Design the front panel of the rack unit that sets a table's turning speed. It fills three units of a 19-inch rack to EIA-310: 482.6 mm wide, 133.35 mm of height, M5 screws 465 mm apart.

Take the panel's middle as datum. Behind it hangs a steel chassis, 446 mm wide, with four M4 threads at x ±211, y ±52.7. Its screws must not stand proud of the front.

The panel carries:

- two toggle switches with M6 bushes;
- a pilot lamp that snaps into a 10 mm hole;
- a speed potentiometer with an M10 bush, a 42 mm knob and 300° of turn. The knob's skirt bears 21 like marks, 15° apart over 300°, and no pointer. The operator must be able to read its setting in tenths.

It is handled daily and wiped with alcohol. We need 20 a year.

Flush chassis screws settle the sheet. An M4 countersunk head is 2.5 mm deep, so the panel is 3 mm aluminium 5052, which leaves half a millimetre under the cone.

The laser cuts the outline and every opening but the four chassis screw holes, which are drilled and countersunk. The panel is 132.55 mm high, 0.8 mm under three units, so neighbouring panels do not bind. Four 6 mm holes in the ears pass the M5 screws with room to align.

The controls stand in one row at mid-height: toggles at x −94 and 160, the lamp at −14 and the dial at 88. That leaves fingers clear space round the large knob.

Eleven marks over 300° divide the dial's turn into tenths. They lie from r 22.5 to 27.5, just outside the knob's 21 mm radius, so it never hides them. They are engraved 0.3 mm deep after painting, and wiping cannot remove them.

The knob's 21 marks are all alike, so by themselves none of them points to a tenth. The middle one, opposite the 60° gap, is therefore filled with white two-part epoxy paint, which withstands the alcohol, and the knob is pressed on so that this mark stands straight up at half turn. It then swings 150° to either side, from the first of the panel's marks to the last, and the operator reads the tenth at which it points.

The model, in build123d:

```python
"""Speed panel."""

from build123d import *

UNIT, RACK_W, RACK_HOLES, PANEL_T = 44.45, 482.6, 465, 3  # EIA-310 rack, 19 inch
CUTOUTS = {"Toggle switch": 6.2, "Red lamp": 5.2, "Green lamp": 5.2, "Pilot lamp": 10, "Test jack": 8, "Small dial": 10.2, "Large dial": 10.2, "Key switch": 19,
           "Push button": 12, "Lid button": 22, "Stop button": 22, "Edge meter": (54, 13), "Upright meter": (20, 38), "Rocker switch": (19, 13),
           "Timer display": (96, 32), "Keypad": (72, 58), "Heat controller": (45, 92), "Ammeter": (76, 80), "Gauge controller": (200, 112),
           "Pressure controller": (226, 76)}
MIMIC_LAMPS = [(-91, 22), (-76, 9), (-55, 22), (-36, 16), (-20, 22), (2, 9), (26, 16), (114, 38)]
RACK_PANELS = {
    "Lock panel": ("slope", -1, 0, 3, "#d6d4c8 paint", True,
                   [("Edge meter", -172, 15), ("Toggle switch", -196, -28), ("Key switch", 162, 4), *[("Toggle switch", 128, y) for y in (-28, -6, 16)],
                    *[("Green lamp", x, y) for x, y in MIMIC_LAMPS], *[("Green lamp", x, -28) for x in (-76, -46, -16, 14, 46)],
                    *[("Toggle switch", x, -50) for x in (-106, -76, -46, 46)], *[("Red lamp", x, y) for x in (-16, 14, 76, 88) for y in (-42, -54)]]),
    "Timer panel": ("slope", -1, 3, 2, "#c2c1b4 paint", True, [("Small dial", -162, -8), ("Timer display", 0, 9), ("Keypad", 142, 3)]),
    "Pump panel": ("slope", 0, 0, 3, "#d6d4c8 paint", True,
                   [("Edge meter", -172, 15), ("Toggle switch", -196, -28), ("Key switch", 137, 4), ("Upright meter", 184, 4), ("Push button", 186, -38),
                    *[("Toggle switch", 101, y) for y in (-28, -6, 16)], *[("Green lamp", x, y) for x, y in ((-76, 16), (-28, 16), (-76, -6), (139, 45))],
                    *[("Green lamp", x, -26) for x in (-128, -103, -54, -32, -10, 14, 40)], *[("Toggle switch", x, -48) for x in (-128, -103, -54)],
                    *[("Red lamp", x, y) for x in (-79, -28, 20, 45) for y in (-42, -54)]]),
    "Table panel": ("slope", 1, 0, 2, "#c3cabb paint", True, [("Large dial", 0, -2), ("Toggle switch", -172, 14), ("Green lamp", 76, -24)]),
    "Heater panel": ("rack", -1, 3, 3, "#b9b59c paint", True,
                     [("Heat controller", -98, -2), ("Ammeter", 163, -6), ("Pilot lamp", 83, 36), ("Push button", 64, -6), ("Push button", 99, -6),
                      ("Toggle switch", 62, -44), ("Toggle switch", 97, -44)]),
    "Pressure panel": ("rack", 0, 0, 3, "#d8d4bc paint", False, [("Pressure controller", 0, 0)]),
    "Gauge switch panel": ("rack", 0, 3, 2, "#c9c6ae paint", False, [("Toggle switch", 120, -8)]),
    "Speed panel": ("rack", 1, 0, 3, "#c9c6ae paint", True, [("Toggle switch", -94, 0), ("Pilot lamp", -14, 0), ("Large dial", 88, 0), ("Toggle switch", 160, 0)]),
    "Gauge panel": ("rack", 1, 3, 3, "#c9c6ae paint", False, [("Gauge controller", 0, 0)]),
    "Gas panel": ("rack", 1, 6, 2, "#c9c6ae paint", False, [("Large dial", x, 2) for x in (-138, 0, 138)]),
    "Vent panel": ("rack", 1, 8, 2, "#c9c6ae paint", False, [("Small dial", 110, 10)]),
}
DIAL_SCALES = {"Speed panel": (11, 300), "Table panel": (5, 300), "Head control panel": (7, 180)}  # ticks, degrees
SCALE_R, TICK_L, TICK_W, TICK_DEPTH = 25, 5, 1, 0.3
CHASSIS_SCREW_X = 211
LOW, HIGH = (Align.CENTER, Align.CENTER, Align.MIN), (Align.CENTER, Align.CENTER, Align.MAX)
CUT = Mode.SUBTRACT
UP = (0, 0, 1)


def corners(x, y):
    return [(a * x, b * y) for a in (-1, 1) for b in (-1, 1)]


def block(x0, x1, y0, y1, z0, z1, mode=Mode.ADD, r=0):
    with BuildSketch(Plane.XY.offset(z0)) as outline:
        with Locations(((x0 + x1) / 2, (y0 + y1) / 2)):
            if r:
                RectangleRounded(abs(x1 - x0), abs(y1 - y0), r)
            else:
                Rectangle(abs(x1 - x0), abs(y1 - y0))
    extrude(outline.sketch, amount=z1 - z0, dir=UP, mode=mode)


def slab(width, depth, z0, z1, mode=Mode.ADD, r=0, at=(0, 0)):
    block(at[0] - width / 2, at[0] + width / 2, at[1] - depth / 2, at[1] + depth / 2, z0, z1, mode, r)


def disc(d, z0, z1, at=((0, 0),), mode=Mode.ADD):
    with Locations(*[(x, y, z0) for x, y in at]):
        Cylinder(d / 2, z1 - z0, align=LOW, mode=mode)


def drill(d, z0, z1, at=((0, 0),)):
    disc(d, z0, z1, at, CUT)


def countersink(d, z, at):
    """For a screw of ISO 10642, in the face at z."""
    with Locations(*[(x, y, z) for x, y in at]):
        Cone(d / 2, 1.12 * d, 0.62 * d, align=HIGH, mode=CUT)


def ear_holes(units):
    return corners(RACK_HOLES / 2, units * UNIT / 2 - (38.1 if units > 2 else 6.35))


def ticks(z, radius, length, count, arc, at=((0, 0),), width=0.4):
    """An engraved scale, evenly to both sides of the top."""
    with BuildSketch(Plane.XY.offset(z)) as scale:
        with Locations(*at), PolarLocations(radius, count, 90 - arc / 2, arc, endpoint=arc < 360):
            SlotOverall(length, width)
    extrude(scale.sketch, amount=-TICK_DEPTH, mode=CUT)


def dial_scales(name, controls):
    if name in DIAL_SCALES:
        ticks(0, SCALE_R, TICK_L, *DIAL_SCALES[name], [c[1:] for c in controls if c[0] == "Large dial"], TICK_W)


def cut_controls(controls):
    for name in dict.fromkeys(c[0] for c in controls):
        size, spots = CUTOUTS[name], [c[1:] for c in controls if c[0] == name]
        if isinstance(size, tuple):
            with Locations(*spots):
                Box(*size, 2 * PANEL_T, mode=CUT)
        else:
            drill(size, -PANEL_T, 0, spots)


def chassis_screws(units):
    return corners(CHASSIS_SCREW_X, units * UNIT / 2 - 14)


def rack_front(units):
    slab(RACK_W, units * UNIT - 0.8, -PANEL_T, 0, r=1)
    drill(6, -PANEL_T, 0, ear_holes(units))


name = "Speed panel"

*_, units, _, chassis, controls = RACK_PANELS[name]
with BuildPart() as panel:
    rack_front(units)
    cut_controls(controls)
    dial_scales(name, controls)  # read at the knob's one white mark
    if chassis:
        drill(4.5, -PANEL_T, 0, chassis_screws(units))
        countersink(4, 0, chassis_screws(units))

result = panel.part
```
